A floor robot drags a damp, washable cloth behind its wheels. Design the cloth itself; a binding is sewn round its edge afterwards.

Datum: the middle of the backing plate's front edge, with distances given as back / to each side.

- Backing plate corners (radius): 0/64.6 (5), 17.7/73 (16, hollow), 27.1/85.3 (8), 59.3/87.1 (sharp), 86.7/46.4 (86), 100.2/0 (66).
- The binding's inner edge runs 0.2 mm outside the plate and must grip the cloth.
- The floor is 5 mm below the plate with the tyres unloaded; they give slightly under the robot.
- Two 6 mm felt wicks at 54.2/76 press 0.6 mm into the cloth and feed it water.
- Six hook tapes, 16 x 30 mm, are sunk in the plate at 11.2/30, 34.2/66 and 75.2/26. Their loop halves, sewn to the cloth's back afterwards, fill the recesses flush.
- Wiped width: at least 150 mm.
- 100,000 a year with the robots.

The cloth must soak up water at two points, spread it, and press on the floor without lifting the drive wheels. An absorbent microfibre fabric does this and survives washing. It is die cut, which suits so irregular an outline.

I make it 5 mm thick, which puts the pile level with the unloaded tyres. Their give under the robot's weight then presses the cloth down lightly. A thicker cloth would take load off the wheels and cost grip.

The outline follows the backing plate 3.2 mm outside it, hollow corners included. The plate therefore supports nearly the whole cloth. That makes it about 181 mm wide and 104 mm front to back. Between the binding's inner edges about 175 mm is left to wipe, above the 150 mm asked. Both wicks land well inside the edge. There are no holes: the wicks press on the plain back, and the loop tapes are sewn to it.

The binding sets that 3.2 mm. Cut only 0.5 mm outside the plate, the edge would reach just 0.3 mm past the binding's inner line, too little for a seam to catch. At 3.2 mm, 3 mm of cloth lies in the 3.6 mm wide binding and the seam goes through it.

The part in CadQuery (millimetres):

```python
"""Mop pad. The origin lies 23.8 mm ahead of the brief's datum, with x forward and z from the cloth's back down to the floor. PAD is the binding's outer edge, HEM the binding's width."""

import cadquery as cq

PAD = [(-20, 67, 9), (-39, 76, 12), (-49, 89, 12), (-85, 91, 4), (-114, 48, 90), (-128, 0, 70)]
PAD_T = 5
HEM = 3.6
GRIP = 3  # cloth inside the binding, for the seam to catch


def whole(half):
    """A symmetric outline from its right half."""
    return half + [(p[0], -p[1], *p[2:]) for p in reversed(half) if p[1]]


corners = whole(PAD)
bound = cq.Workplane("XY").polyline([(x, y) for x, y, r in corners]).close().extrude(PAD_T)
for x, y, r in corners:
    bound = bound.edges(cq.selectors.NearestToPointSelector((x, y, PAD_T / 2))).fillet(r)

mop = (
    cq.Workplane("XY")
    .newObject(bound.faces("<Z").wires().vals())
    .toPending()
    .offset2D(GRIP - HEM)
    .extrude(PAD_T)
)

result = mop
```
